A small robot's track wheels each turn on a fixed stub held at one end only. Take the flat face that it is mounted on as zero. An M4 screw comes through that face from behind and holds the stub. The wheel has two ball bearings with 4 mm bores and inner rings 5.2 mm across; the near one starts at 16.1 mm and the far one ends at 37.9 mm. The wheel must be kept on from its outer end without squeezing the bearings together. The load is 27 N across the stub, centred 27 mm out, and someone must be able to hold it still while the M4 screw is tightened. Yearly need: 20,000.

It is a round cantilever with a thread at each end, so it is lathe work. Stainless 303 cuts freely and doesn't rust. I start from 8 mm hexagon bar and leave the first 4 mm unturned: that foot takes a spanner and gives a wide base on the mounting face.

The body is 6 mm thick up to a shoulder at 16.1 mm, against which the near bearing's inner ring rests. From there a 3.98 mm journal slips into both bearings. The highest stress is at that shoulder: 27 N × 10.9 mm on 6.2 mm³ is 48 MPa, which is low for this steel.

The journal is 22.0 mm long and the bearings span 21.8 mm. An end washer therefore seats on the axle and leaves 0.2 mm of float, however hard its screw is tightened. That screw is M2, since a 4 mm journal has little room for more. The M4 thread in the foot is 9 mm deep.

The part in build123d (millimetres):

```python
"""Axle."""

from build123d import *

sheet = 2
edge_break = 0.3
pitches = {2: 0.4, 3: 0.5, 4: 0.7}
deck_width = 158
track_y = 109
standoff_length = 17
bearing_width = 3
bearing_flange = (9.2, 0.6)
axle_d, axle_journal, axle_foot = 6, 3.98, (8, 4)  # the foot is a hexagon for the spanner, across flats and length
wheel_float = 0.2  # the journal is this much longer than the bearings' span, so that the end screw doesn't preload them
axle_tap, axle_end_tap = (4, 9, 11.5), (2, 7, 8.5)  # thread, its depth, depth drilled
bush_flange = (16, 1)
plate_out = deck_width / 2
arm_in = plate_out + bush_flange[1]
arm_out = arm_in + sheet
bearing_out = standoff_length / 2 - bearing_flange[1] + bearing_width
axle_shoulder = track_y - bearing_out - arm_out
axle_length = axle_shoulder + 2 * bearing_out + wheel_float


def turned(profile):
    """A solid of revolution about z from (radius, z) corners."""
    with BuildPart() as part:
        with BuildSketch(Plane.XZ):
            Polygon(*profile, align=None)
        revolve(axis=Axis.Z)
    return part.part


def hexagon(af, height, thread):
    with BuildPart() as nut:
        with BuildSketch():
            RegularPolygon(af / 2, 6, major_radius=False)
        extrude(amount=height)
        corner = 0.1 * af
        add(turned([(thread / 2, 0), (af / 2, 0), (af / 2 + corner, 0.6 * corner), (af / 2 + corner, height - 0.6 * corner), (af / 2, height),
                    (thread / 2, height)]), mode=Mode.INTERSECT)
    return nut.part


edge = edge_break
with BuildPart() as axle:
    add(hexagon(*axle_foot, 0))
    add(turned([(0, 0), (axle_d / 2, 0), (axle_d / 2, axle_shoulder - edge), (axle_d / 2 - edge, axle_shoulder),
                (axle_journal / 2, axle_shoulder), (axle_journal / 2, axle_length - edge), (axle_journal / 2 - edge, axle_length), (0, axle_length)]))
    for face, (d, depth, drilled) in ((Plane.YX, axle_tap), (Plane.XY.offset(axle_length), axle_end_tap)):
        with Locations(face):
            CounterBoreHole((d - pitches[d]) / 2, d / 2, depth, drilled)

result = axle.part
```
